- First gear behind a tiny hydraulic motor that turns a tool head.
- Drives an internal ring of 37 teeth, module 0.5, 20 degree pressure angle, cut with a profile shift of 0.3; the ring's axis is 6.25 mm from the motor shaft's. The tooth spaces reach a radius of 10 mm.
- A hub of 4.8 mm diameter turns on the ring's axis, beside the pinion.
- Height available: 2.4 mm, between the ring's floor and a fixed roof. The ring's teeth cover the lower 2.1 mm.
- Motor shaft: 2.48 mm, with a flat 0.89 mm from its axis. It comes down through the roof, and has a shoulder 0.1 mm below it.
- Up to 0.18 N m, about 280 turns a minute, both directions, in hydraulic oil.
- 300 needed yearly.

The centre distance sets the tooth count: 37 - 2 × 6.25 / 0.5 = 12. Twelve standard teeth would be undercut, and avoiding that takes a profile shift of just under 0.3. I use 0.3, which also matches the ring at this centre distance. The tip diameter becomes 7.3 mm, which leaves 0.2 mm to the hub on one side and 0.1 mm to the bottom of the ring's tooth spaces on the other.

At 0.18 N m the tooth force is 0.18 / 0.003 = 60 N. The pinion is 2 mm wide, with 0.3 mm below and 0.1 mm above, so about 1.8 mm is in mesh and root bending is near 200 MPa. That calls for a real gear steel, 42CrMo4.

It is turned from bar, the bore is broached with a flat to match the shaft, and the teeth are hobbed. The flat carries the torque, so no key or cross pin weakens the 1.3 mm of metal under the teeth. The flat doesn't stop the pinion from sliding down onto the ring's floor, so it is pushed up to the shaft's shoulder and fixed there with retaining compound. The teeth are cut 0.04 mm thin for backlash.

The part in CadQuery (millimetres):

```python
"""Pinion."""

import math
import cadquery as cq


def polar(radius, angle):
    return (radius * math.cos(math.radians(angle)), radius * math.sin(math.radians(angle)))


PRESSURE_ANGLE = 20


def spur(module, teeth, shift, thinner):
    """An involute gear with a tooth on +X."""
    alpha, pitch = math.radians(PRESSURE_ANGLE), module * teeth / 2
    tip, root = pitch + module * (1 + shift), pitch - module * (1.25 - shift)
    base = pitch * math.cos(alpha)
    thick = module * (math.pi / 2 + 2 * shift * math.tan(alpha)) - thinner

    def half(radius):
        roll = math.acos(min(base / radius, 1))
        return math.degrees(thick / 2 / pitch + math.tan(alpha) - alpha - math.tan(roll) + roll)

    foot = max(base, root)
    middle = (foot + tip) / 2
    outline = cq.Workplane("XY").moveTo(*polar(foot, -half(foot)))
    for k in range(teeth):
        at, on = 360 * k / teeth, 360 * (k + 1) / teeth
        outline = (
            outline
            .threePointArc(polar(middle, at - half(middle)), polar(tip, at - half(tip)))
            .threePointArc(polar(tip, at), polar(tip, at + half(tip)))
            .threePointArc(polar(middle, at + half(middle)), polar(foot, at + half(foot)))
        )
        if foot > root:
            outline = outline.lineTo(*polar(root, at + half(foot)))
        outline = outline.threePointArc(polar(root, (at + on) / 2), polar(root, on - half(foot)))
        if foot > root:
            outline = outline.lineTo(*polar(foot, on - half(foot)))
    return outline.close()


PINION = spur(0.5, 12, 0.3, 0.04)
PINION_WIDE = 2
PINION_BORE = 2.5
FLAT_DEEP = 0.35


def flatted_bore(d):
    x = d / 2 - FLAT_DEEP
    y = math.sqrt((d / 2) ** 2 - x**2)
    return cq.Workplane("XY").moveTo(x, -y).lineTo(x, y).threePointArc((-d / 2, 0), (x, -y)).close()


pinion = PINION.extrude(PINION_WIDE).cut(flatted_bore(PINION_BORE).extrude(PINION_WIDE))

result = pinion
```
